This is the spine of a small vertical axis. Datum: its front face on the centreline, level with the cover's lower edge; x right, z up.

- Carriage behind, 10 mm back: M4 threads at x = ±28, z = 48.5 and 143.5; dowels, 5 mm, at (-16, 48.5) and (16, 143.5).
- Guide rail in front: 12 wide, 190 long from z = 10, M3 every 25 from z = 17.5. It must stay straight.
- Top plate, underside at z = 205: M4 at x = 0 and ±30, dowels at x = ±15, all 5 behind the face.
- Cover cheeks at x = ±41: M3 at z = 31, 115 and 193, 5 behind the face.
- M3 for bumper (12, 13), sensor (29, 112 and 128) and vane (-37 and -29, 176).
- Two 7 mm lead holes: (33.5, 176 and 186).

Slide and payload weigh 62 N, 88 mm in front. Order quantity: 200 a year.

The carriage, cheeks and top plate fix a slab 82 mm wide and 10 mm thick; it runs from z = 4 to 205, under the whole rail. I mill it from 6061-T6 plate.

To keep the rail straight, a rib 3 mm wide and 1.5 mm high stands along its left edge. The rail is pushed against it before its screws are tightened. Seat, rib, the rail's threads and the carriage's dowel holes are cut in one set-up, so the axis is true to the carriage.

The load makes 62 N x 88 mm = 5.5 N m. At the upper carriage screws, with all holes taken out, 58 mm of width is left: 5,460 / (58 x 10² / 6) = 5.6 MPa.

The four carriage screws are sunk from the front. Top plate and cheeks screw into the edges, with M4 threads 7 mm deep and M3 threads 6 mm deep. With a thread of 9 mm, the middle M4's core hole would run 11.1 mm down to z = 193.9: that is 0.1 mm into the rail's top M3 thread, and the drill's point goes 1 mm further. At 7 mm the core hole is 9.1 mm deep, which leaves 0.9 mm of metal under the point; the top plate's screws enter only 6.5 mm.

The model, in OpenSCAD:

```openscad
// Back plate.

$fn = 96;
eps = 0.01;

// thread size to pitch and core hole
PITCH = [[3, 0.5], [4, 0.7]];
CORE = [[3, 2.5], [4, 3.3]];
M4_CLEAR = 4.5;
M4_BORE = [8, 4.5];  // diameter, depth
DOWEL_L = 16;
DOWEL_PRESS = 4.98;
DOWEL_SLIP = 5.02;
BEAM_Z = 456;
X_LEG_Z = 47.5;
X_LEG_SCREW_X = 28;
X_LEG_DOWEL_X = 16;
LEAD_HOLE = 7;
RAIL_W = 12;
RAIL_PITCH = 25;
SENSOR_SCREW = 8;
FLAG_SCREW = 4;
HEAD_Z = 360;
HEAD_HALF = 41;
HEAD_SCREW_Z = [31, 115, 193];
BACK_T = 10;
BACK_Z = [4, 205];
TOP_SCREW_X = [-30, 0, 30];
TOP_DOWEL_X = 15;
Z_RAIL_Z = 105;
Z_RAIL_L = 190;
Z_SHOULDER = [3, 1.5];
Z_SENSOR_AT = [29, 120];
Z_LOW_BUMPER = [12, 13];
Z_WIRE_HOLE = [33.5, 176];
BRAKE_WIRE_HOLE = [33.5, 186];
X_FLAG_X = -33;
X_FLAG_Z = 176;
HANDS = [-1, 1];  // left, right

function rail_holes(length) =
    let (count = floor((length - 10) / RAIL_PITCH) + 1)
    [for (k = [0 : count - 1]) (k - (count - 1) / 2) * RAIL_PITCH];

BACK_MID_Z = BEAM_Z - HEAD_Z;
BACK_HOLES = [for (i = HANDS, j = HANDS) [i * X_LEG_SCREW_X, BACK_MID_Z + j * X_LEG_Z]];
BACK_DOWELS = [for (side = HANDS) [side * X_LEG_DOWEL_X, BACK_MID_Z + side * X_LEG_Z]];

// Places on the front face, given as [x, z], with z out of it.
module on_front(points) {
    for (p = points)
        translate([p[0], 0, p[1]]) rotate([90, 0, 0]) children();
}

// Places along the middle of the top face.
module on_top(xs) {
    for (x = xs)
        translate([x, BACK_T / 2, BACK_Z[1]]) children();
}

// Places along the middle of a side face.
module on_side(hand, zs) {
    for (z = zs)
        translate([hand * HEAD_HALF, BACK_T / 2, z]) rotate([0, hand * 90, 0]) children();
}

module drill(d, depth) {
    translate([0, 0, -depth]) cylinder(d = d, h = depth + eps);
}

module drill_through(d) {
    drill(d, BACK_T + eps);
}

// A blind thread, with its core hole three pitches deeper.
module tap(size, depth) {
    drill(size, depth);
    drill(lookup(size, CORE), depth + 3 * lookup(size, PITCH));
}

// A blind hole that grips so much of a dowel.
module dowel_seat(depth = DOWEL_L / 2) {
    drill(DOWEL_PRESS, depth + 1);
}

module counterbore() {
    drill_through(M4_CLEAR);
    drill(M4_BORE[0], M4_BORE[1]);
}

module blank() {
    translate([0, 0, BACK_Z[0]])
        linear_extrude(height = BACK_Z[1] - BACK_Z[0]) {
            translate([-HEAD_HALF, 0]) square([2 * HEAD_HALF, BACK_T]);
            // the rail is pushed against this rib
            translate([-RAIL_W / 2 - Z_SHOULDER[0], -Z_SHOULDER[1]])
                square([Z_SHOULDER[0], Z_SHOULDER[1] + eps]);
        }
}

difference() {
    blank();

    on_front(BACK_HOLES) counterbore();
    on_front(BACK_DOWELS) drill_through(DOWEL_SLIP);
    on_top([for (side = HANDS) side * TOP_DOWEL_X]) dowel_seat();
    on_front([for (z = rail_holes(Z_RAIL_L)) [0, Z_RAIL_Z + z]]) drill_through(3);

    on_front([Z_LOW_BUMPER]) drill_through(3);
    on_front([for (side = HANDS) Z_SENSOR_AT + [0, side * SENSOR_SCREW]]) drill_through(3);
    on_front([for (side = HANDS) [X_FLAG_X + side * FLAG_SCREW, X_FLAG_Z]]) drill_through(3);
    on_front([Z_WIRE_HOLE, BRAKE_WIRE_HOLE]) drill_through(LEAD_HOLE);

    on_top(TOP_SCREW_X) tap(4, 7);  // the middle one ends just above the rail's top thread
    for (hand = HANDS)
        on_side(hand, HEAD_SCREW_Z) tap(3, 6);
}
```
